A touchscreen stands at the front of a machine and lifts off without tools. Design the stand.

- Datum: the base's top face, below the screen's lower front edge; x across, y to the rear, z up.
- Screen: 71 wide, 132 long and 9 mm thick. Its lower front edge is at z = 14 and it leans back 30° from the vertical.
- On the screen's back, measured up the slope from its lower edge: steel discs on the middle line at 14 and 46 mm; two pegs, 4 mm across and 3 mm long, at x = ±16 and 61 mm; a bulge that begins at 76 mm.
- Base: clearance holes for M4 at x = ±12, y = 36. The screws come from below and reach 6.5 mm above the base.
- Load: a 10 N finger press at the top of the glass.
- 10,000 a year.

Foot, sloping back and lip all have one profile across the width, so the stand is a 46 mm slice of a 6063-T6 extrusion. It is then sawn, milled, drilled and tapped.

The back is 5 mm thick and rises 70 mm up the slope, which ends it below the screen's bulge. The weakest section is where the back runs into the foot, about 4.4 mm thick: 10 N x 134 mm on 46 x 4.4² / 6 = 148 mm³ gives 9 MPa.

Two 12 mm magnets sit in 12.1 mm holes opposite the steel discs. A press at the top tips the screen over the back's upper edge, and each magnet must then hold 10 x 62 / (56 + 24) = 8 N. That has to be tested. Two 4.3 mm holes take the pegs and locate the screen sideways.

The lip is 3 mm thick and carries the weight; a 20 mm notch parts it into two lugs. The foot is 6.5 mm thick, which gives the M4 screws their full thread.

The part in FreeCAD (millimetres):

```python
"""Screen holder."""

import FreeCAD as App
import Part
from FreeCAD import Vector

BASE_TOP = 24
SCREEN_AT = (207, -243, 38)
LEAN = 30
SCREEN_T = 9
STAND_W, STAND_FOOT, STAND_BACK, STAND_HOLES = 46, 6.5, 5, [(-12, 36), (12, 36)]
NOTCH_W, NOTCH_D, NOTCH_R, NOTCH_Z = 20, 5, 4, 7  # parts the holder's lip into two lugs
MAGNET_SPOTS, PEG_SPOTS = [(0, 14), (0, 46)], [(-16, 61), (16, 61)]  # two pegs locate the screen on its holder

SCREEN_ORIGIN = Vector(0, 0, SCREEN_AT[2] - BASE_TOP)
SCREEN_PLACEMENT = App.Placement(SCREEN_ORIGIN, App.Rotation(Vector(1, 0, 0), 90 - LEAN))


def edges_along(shape, axis):
    """The straight edges of a box that run along an axis."""
    return [e for e in shape.Edges if abs(e.tangentAt(e.FirstParameter).dot(axis)) > 0.99]


def screen_holes(spots, d):
    """Cutters through the leaning back, placed in the screen's own coordinates."""
    holes = Part.makeCompound(
        [Part.makeCylinder(d / 2, STAND_BACK, Vector(x, y, -SCREEN_T - STAND_BACK)) for x, y in spots]
    )
    holes.Placement = SCREEN_PLACEMENT
    return holes


foot = Part.makeBox(STAND_W, 52, STAND_FOOT, Vector(-STAND_W / 2, 6, 0))
foot = foot.makeFillet(2.5, edges_along(foot, Vector(1, 0, 0)))

plate = Part.makeBox(STAND_W, 73, STAND_BACK, Vector(-STAND_W / 2, -3, -SCREEN_T - STAND_BACK))
lip = Part.makeBox(STAND_W, 3, SCREEN_T, Vector(-STAND_W / 2, -3, -SCREEN_T))
back = plate.fuse(lip)
back.Placement = SCREEN_PLACEMENT

foot_holes = Part.makeCompound([Part.makeCylinder(4 / 2, STAND_FOOT, Vector(x, y, 0)) for x, y in STAND_HOLES])

notch = Part.makeBox(NOTCH_W, NOTCH_W, SCREEN_T, Vector(-NOTCH_W / 2, NOTCH_D - NOTCH_W, NOTCH_Z))
notch = notch.makeFillet(NOTCH_R, edges_along(notch, Vector(0, 0, 1)))

stand = (
    back.fuse(foot)
    .cut(foot_holes)
    .cut(screen_holes(MAGNET_SPOTS, 12.1))
    .cut(screen_holes(PEG_SPOTS, 4.3))
    .cut(notch)
    .removeSplitter()
)

result = stand
Part.show(result)
```
